Two tubular handles push a well-inspection trolley and must come off with a spanner. Design the piece that joins the foot of each handle to the frame. The handle is stainless tube, 22 mm across with a 2 mm wall, and stands square on a steel rail, 25 mm square with 2 mm walls, that has an 18 mm hole straight through top and bottom. One hand pushes with up to 100 N, 560 mm above the rail. A cross bar welded between the two handles keeps them from turning. Below the rail there is open space. The joint lives outdoors and is in plain sight. Make 400 a year, two for each trolley.

A push of 100 N at 560 mm bends the joint with 56 N m, and a thin-walled rail can't take that on one wall. The stud therefore passes through both. Its 17.8 mm body fills the two 18 mm holes, and its bending stress at the rail's top is 56,000 / 554 = 101 MPa, about half of what 304 bears before it yields.

It is turned from bar. A 17.7 mm plug, 15 mm long, centres the handle's tube. The 26 mm collar, as wide as the nut's flange, leaves a 2 mm ledge round the tube for the weld, and spreads the load on the rail. A 2 mm fillet has a throat of 1.4 mm, and the push loads it with 55,500 / 532 = 104 MPa, about half of what 304 bears before it yields. A 24 mm collar would have room for only a 1 mm fillet, which the same push would load with 209 MPa, all that 304 bears.

Below, an M12 thread takes a flange nut. The body's shoulder ends 0.3 mm inside the rail's underside: the nut pinches the rail by that much, then stops on solid steel and can't crush the tube. A relief groove lets the thread run out at the shoulder.

The model, in build123d:

```python
"""Handle stud."""

from build123d import *

TUBE = 25
HANDLE_D = 22
HANDLE_WALL = 2
STUD_D = 17.8
STUD_COLLAR_D = 26  # leaves a ledge for a 2 mm fillet round the tube
STUD_COLLAR = 5
STUD_PLUG = 15
STUD_THREAD = 12
STUD_THREAD_L = 18
RELIEF_W = 3.15
CUT = Mode.SUBTRACT


def half_section(contour):
    """The sketch of a turned shape, from its corners as (diameter, z)."""
    with BuildSketch(Plane.XZ) as section:
        with BuildLine():
            Polyline(*[(d / 2, z) for d, z in contour], close=True)
        make_face()
    return section.sketch


def to_axis(contour):
    """The half section between an outside or inside contour and the axis."""
    return half_section([(0, contour[0][1]), *contour, (0, contour[-1][1])])


def grooves(listed, rim):
    """Turned grooves, each (diameter of its floor, from, width), open toward the diameter rim."""
    for floor, start, width in listed:
        revolve(half_section([(floor, start), (rim, start), (rim, start + width), (floor, start + width)]), Axis.Z, mode=CUT)


STUD_END, STUD_SHOULDER = -TUBE + 1 - STUD_THREAD_L, 0.3 - TUBE  # the shoulder keeps the nut from crushing the rail
STUD_PLUG_D = HANDLE_D - 2 * HANDLE_WALL - 0.3
HANDLE_STUD = [(STUD_THREAD - 2.4, STUD_END), (STUD_THREAD, STUD_END + 1.2), (STUD_THREAD, STUD_SHOULDER), (STUD_D - 1, STUD_SHOULDER), (STUD_D, STUD_SHOULDER + 0.5), (STUD_D, 0), (STUD_COLLAR_D, 0),
               (STUD_COLLAR_D, STUD_COLLAR), (STUD_PLUG_D, STUD_COLLAR), (STUD_PLUG_D, STUD_COLLAR + STUD_PLUG - 1), (STUD_PLUG_D - 2, STUD_COLLAR + STUD_PLUG)]
STUD_RELIEF = [(STUD_THREAD - 2.6, STUD_SHOULDER - RELIEF_W, RELIEF_W)]

with BuildPart() as stud:
    revolve(to_axis(HANDLE_STUD), Axis.Z)
    grooves(STUD_RELIEF, STUD_D)

result = stud.part
```
